At the end of each drone arm this housing carries the motor and shelters its controller from spray. Take x outward from the rotor's axis and z up from the tube's axis. The 38 mm tube ends at x = −52. The motor's base rests at z = 9, with a 36 mm spigot 2 mm deep and four M4 screws on a 46 mm circle; its shaft end, 16 mm across, turns down to z = 2.2. Three phase leads come down at x = −32.5, 6.3 mm apart. The controller, a disc of 84 mm notched round four of the lid's screws, lies on a flat lid whose inner face is at z = −22, with a 1 mm gasket to be squeezed by a fifth. A lamp faces outward, and the folded craft stands on a rubber foot at this end. Lift is 95 N and torque 5.5 N m at peak. 800 a year.

One solid piece can grip the tube, seat the motor and keep water out, so I mill it from 6061-T6 and anodise it. The controller's room is 87 mm across, under a 3 mm roof and inside a 2.5 mm wall. A blind well takes the turning shaft end, so the shaft's opening never reaches the electronics.

The tube sits 70 mm deep. A slit in the inboard 28 mm of the clamp, where the tube goes in, lets four M3 screws close it, and one M4 screw on top keys the pod against turning. Grooves 3 mm wide leave fins on the clamp, save weight and add surface in the downwash. They leave 1.5 mm round the tube. There the lift's 95 N × 53 mm = 5.0 N m bends it upward and the motor's 5.5 N m sideways, 7.5 N m together, which makes only about 4 MPa.

Small pads round the six lid screws stand 0.8 mm proud and set the gasket's squeeze. A hood in front holds the lamp's lens and a hole for the foot's stem.

The part in CadQuery (millimetres):

```python
"""Motor pod. Sealed by the lid's gasket, a grommet in each cable way, the bonded lens, and locker on the screws that go through."""

import math
import cadquery as cq

PITCH = {3: 0.5, 4: 0.7, 5: 0.8}
CLEAR = {3: 3.4, 4: 4.5, 5: 5.5}
LEAD_IN = 0.5
BLOCK_BORE = 24
KEY_FLAT = 7
SLIT = 1.5
TUBE_D = 38
TUBE_SEAT = TUBE_D + 0.15  # the tube is bought to size; the clamps close the play
CLAMP_FROM, CLAMP_TO, TUBE_END = -122, -48, -52
CLAMP_R, CLAMP_TOP, CLAMP_BOTTOM, WING_Y, WING_Z = 22, 22.3, -21.6, 31, 8
FIN_ROOT, FIN_PITCH, FIN_GAP, FIN_FROM, FINS, SHORT_FINS, FIN_RINGS = 20.6, 5.5, 3, -119, 13, 5, 3
FIN_SAW, FIN_ARC, SHORT_FIN_ANGLE = 50, 32, 40
FIN_REACH = FIN_ROOT + FIN_SAW / 2
CLAMP_SCREW_X, CLAMP_SCREW_Y, CLAMP_SCREW_Z, CLAMP_SPOT, CLAMP_SLIT_TO, POD_KEY_X = (-114, -102), 27, 4, 6.5, -94, -83
POD_R, POD_TOP, POD_BOTTOM = 46, 9, -22
CAVITY_R, CAVITY_TOP, POD_WAY_Z = 43.5, 6, -6.5
CAVITY_FILLET = 5.5
WELL_D, WELL_Z, WELL_BOSSES = 25, 1.5, ((38, 5), (28, 0.3))  # a closed well for the shaft's end
VISOR_R, VISOR_W, VISOR_SLOPE_R, VISOR_BOTTOM = 64, 56, 51, -13
BUMPER_STEM = 3.5
BUMPER_DEPTH = 6
BUMPER_Z = -6.3
LENS_W = 44
LENS_T = 4
LENS_FROM = 48
LENS_TOP = VISOR_BOTTOM + LENS_T
LAMP_LEAD_HOLE = 3
LAMP_LEAD_Y = -12
LAMP_LEAD_Z = LENS_TOP - 1.5
LID_SCREW_R = 41
LID_SCREW_ANGLES = (-90, -30, 30, 90)
LID_REAR_SCREW = (-42.5, 25)
LID_BOSS_R = 5
LID_THREAD = 8
LID_PAD_D = 5.6
LID_PAD_H = 0.8
MOTOR_SCREW_R = 23
PHASE_WAY = 22
PHASE_WAY_X = -31.5
BASE_Z = 7
SPIGOT_D = 36
RECESS_Z = BASE_Z - 0.3  # the base seats on its flange; its spigot only centres it, and stands clear of the pod's floor
BOTH = (1, -1)


def polar(radius, angle):
    return radius * math.cos(math.radians(angle)), radius * math.sin(math.radians(angle))


def upright(diameter, bottom, top, places=((0, 0),)):
    """Cylinders along z."""
    return cq.Workplane("XY", origin=(0, 0, bottom)).pushPoints(list(places)).circle(diameter / 2).extrude(top - bottom)


def lengthwise(diameter, start, length):
    """A cylinder along +x."""
    return cq.Workplane("YZ", origin=start).circle(diameter / 2).extrude(length)


def tangent_point(radius, point, side):
    """Where a line from the point touches a circle about the origin."""
    return polar(radius, math.degrees(math.atan2(point[1], point[0]) + side * math.acos(radius / math.hypot(*point))))


LID_BOSSES = [polar(LID_SCREW_R, angle) for angle in LID_SCREW_ANGLES]
LID_SCREWS = LID_BOSSES + [(LID_REAR_SCREW[0], side * LID_REAR_SCREW[1]) for side in BOTH]
MOTOR_SCREWS = [polar(MOTOR_SCREW_R, angle) for angle in (45, 135, 225, 315)]
CLAMP_SCREWS = [(x, side * CLAMP_SCREW_Y) for x in CLAMP_SCREW_X for side in BOTH]
FIN_GROOVES = [FIN_FROM + k * FIN_PITCH for k in range(FINS)]


def pod_body(bottom, top, hood=False):
    """The round body with the clamp's shoulder behind, and the lamp's hood in front."""
    height = top - bottom
    plane = cq.Workplane("XY", origin=(0, 0, bottom))
    body = plane.circle(POD_R).extrude(height)
    body = body.union(plane.center(CLAMP_TO / 2, 0).rect(-CLAMP_TO, 2 * WING_Y).extrude(height))
    if hood:
        front = plane.center(VISOR_R / 2, 0).rect(VISOR_R, VISOR_W).extrude(height)
        body = body.union(plane.circle(VISOR_R).extrude(height).intersect(front))
    return (
        body.edges("|Z")
        .filter(lambda e: abs(math.hypot(e.Center().x, e.Center().y) - POD_R) < 0.01 and abs(e.Center().y) > 1)
        .fillet(9)
    )


def cavity():
    """The controller's room, between the bosses of the lid's screws."""
    corner_r = CAVITY_R - CAVITY_FILLET
    reach = LID_BOSS_R + CAVITY_FILLET
    turn = math.degrees(math.acos((LID_SCREW_R**2 + corner_r**2 - reach**2) / (2 * LID_SCREW_R * corner_r)))

    def boss_touch(angle, side):
        boss, corner = polar(LID_SCREW_R, angle), polar(corner_r, angle + side * turn)
        return tuple(b + (c - b) * LID_BOSS_R / reach for b, c in zip(boss, corner))

    plan = cq.Workplane("XY", origin=(0, 0, POD_BOTTOM)).moveTo(*polar(CAVITY_R, LID_SCREW_ANGLES[-1] + turn))
    for angle in LID_SCREW_ANGLES:
        plan = (
            plan.threePointArc(polar(CAVITY_R, angle - 30), polar(CAVITY_R, angle - turn))
            .tangentArcPoint(boss_touch(angle, -1), relative=False)
            .threePointArc(polar(LID_SCREW_R - LID_BOSS_R, angle), boss_touch(angle, 1))
            .tangentArcPoint(polar(CAVITY_R, angle + turn), relative=False)
        )
    return plan.close().extrude(CAVITY_TOP - POD_BOTTOM)


shoulder = tangent_point(CLAMP_R, (WING_Y, WING_Z), 1)
pod = (
    cq.Workplane("YZ", origin=(CLAMP_FROM, 0, 0))
    .moveTo(0, CLAMP_BOTTOM)
    .lineTo(math.sqrt(CLAMP_R**2 - CLAMP_BOTTOM**2), CLAMP_BOTTOM)
    .threePointArc(polar(CLAMP_R, -70), (shoulder[0], -shoulder[1]))
    .lineTo(WING_Y, -WING_Z)
    .lineTo(WING_Y, WING_Z)
    .lineTo(*shoulder)
    .tangentArcPoint(tangent_point(CLAMP_R, (KEY_FLAT / 2, CLAMP_TOP), -1), relative=False)
    .lineTo(KEY_FLAT / 2, CLAMP_TOP)  # a flat on the barrel, thick enough for a key screw's thread
    .lineTo(0, CLAMP_TOP)
    .mirrorY()
    .extrude(CLAMP_TO - CLAMP_FROM)
)

for k, x in enumerate(FIN_GROOVES):  # fins on the flanks of a smooth saddle: short beside the clamp screws, whole rings next to the motor
    plane = cq.Workplane("YZ", origin=(x, 0, 0))
    if k < SHORT_FINS:
        groove = plane.center(*polar(FIN_REACH, SHORT_FIN_ANGLE)).circle(FIN_SAW / 2).extrude(FIN_GAP)
        pod = pod.cut(groove).cut(groove.mirror("XZ"))
    elif k < FINS - FIN_RINGS:
        groove = (
            plane.moveTo(*polar(FIN_ROOT, -FIN_ARC))
            .threePointArc((FIN_ROOT, 0), polar(FIN_ROOT, FIN_ARC))
            .tangentArcPoint(polar(FIN_ROOT + FIN_SAW, FIN_ARC), relative=False)
            .threePointArc((FIN_ROOT + FIN_SAW, 0), polar(FIN_ROOT + FIN_SAW, -FIN_ARC))
            .tangentArcPoint(polar(FIN_ROOT, -FIN_ARC), relative=False)
            .close()
            .extrude(FIN_GAP)
        )
        pod = pod.cut(groove).cut(groove.mirror("XZ"))
    else:
        pod = pod.cut(plane.circle(POD_R).circle(FIN_ROOT).extrude(FIN_GAP))

pod = pod.union(pod_body(VISOR_BOTTOM, POD_TOP, hood=True))
pod = pod.union(pod_body(POD_BOTTOM + LID_PAD_H, VISOR_BOTTOM))
pod = pod.union(upright(LID_PAD_D, POD_BOTTOM, POD_BOTTOM + LID_PAD_H, LID_SCREWS))  # pads that set the gasket's squeeze

slope = (  # the hood's slope
    cq.Workplane("XZ")
    .polyline([(VISOR_SLOPE_R, POD_TOP), (VISOR_R + 1, POD_TOP + VISOR_SLOPE_R - VISOR_R - 1), (VISOR_R + 1, POD_TOP)])
    .close()
    .revolve(360, (0, 0), (0, 1))
    .intersect(cq.Workplane("XY").box(100, 100, 100, centered=(False, True, True)))
)
pod = pod.cut(slope)

pod = pod.cut(cavity())
for diameter, bottom in WELL_BOSSES:
    pod = pod.union(upright(diameter, bottom, CAVITY_TOP))

lens = (
    cq.Workplane("XY", origin=(LENS_FROM + 15, 0, VISOR_BOTTOM))
    .rect(30, LENS_W)
    .extrude(LENS_T)
    .edges("|Z")
    .fillet(3.5)
)
pod = pod.cut(lens)
pod = pod.cut(lengthwise(LAMP_LEAD_HOLE, (0, LAMP_LEAD_Y, LAMP_LEAD_Z), LENS_FROM))
pod = pod.cut(lengthwise(BUMPER_STEM, (VISOR_R - BUMPER_DEPTH - 1, 0, BUMPER_Z), BUMPER_DEPTH + 1))

tube = (
    cq.Workplane("XY")
    .polyline([
        (CLAMP_FROM, 0),
        (CLAMP_FROM, TUBE_SEAT / 2 + LEAD_IN),
        (CLAMP_FROM + LEAD_IN, TUBE_SEAT / 2),
        (TUBE_END, TUBE_SEAT / 2),
        (TUBE_END, 0),
    ])
    .close()
    .revolve(360, (0, 0), (1, 0))
)
pod = pod.cut(tube)
pod = pod.cut(lengthwise(BLOCK_BORE, (TUBE_END - 1, 0, POD_WAY_Z), 15))
pod = pod.cut(cq.Workplane("XY", origin=(CLAMP_SLIT_TO - 20, 0, 0)).box(40, 80, SLIT))

pod = pod.cut(upright(3, -CLAMP_R, CLAMP_R, CLAMP_SCREWS))
pod = pod.cut(upright(CLEAR[3], 0, CLAMP_R, CLAMP_SCREWS))
pod = pod.cut(upright(CLAMP_SPOT, CLAMP_SCREW_Z, CLAMP_SCREW_Z + CLAMP_R, CLAMP_SCREWS))
pod = pod.cut(upright(4, 0, CLAMP_TOP, [(POD_KEY_X, 0)]))

pod = pod.cut(upright(SPIGOT_D, RECESS_Z, POD_TOP))
pod = pod.cut(upright(WELL_D, WELL_Z, POD_TOP))
pod = pod.cut(upright(CLEAR[4], 0, POD_TOP, MOTOR_SCREWS))
pod = pod.cut(upright(PHASE_WAY, CAVITY_TOP, POD_TOP, [(PHASE_WAY_X, 0)]))

# blind threads, with the tap drill three pitches deeper
pod = pod.cut(upright(3, POD_BOTTOM, POD_BOTTOM + LID_THREAD, LID_SCREWS))
pod = pod.cut(upright(3 - PITCH[3], POD_BOTTOM, POD_BOTTOM + LID_THREAD + 3 * PITCH[3], LID_SCREWS))

result = pod
```
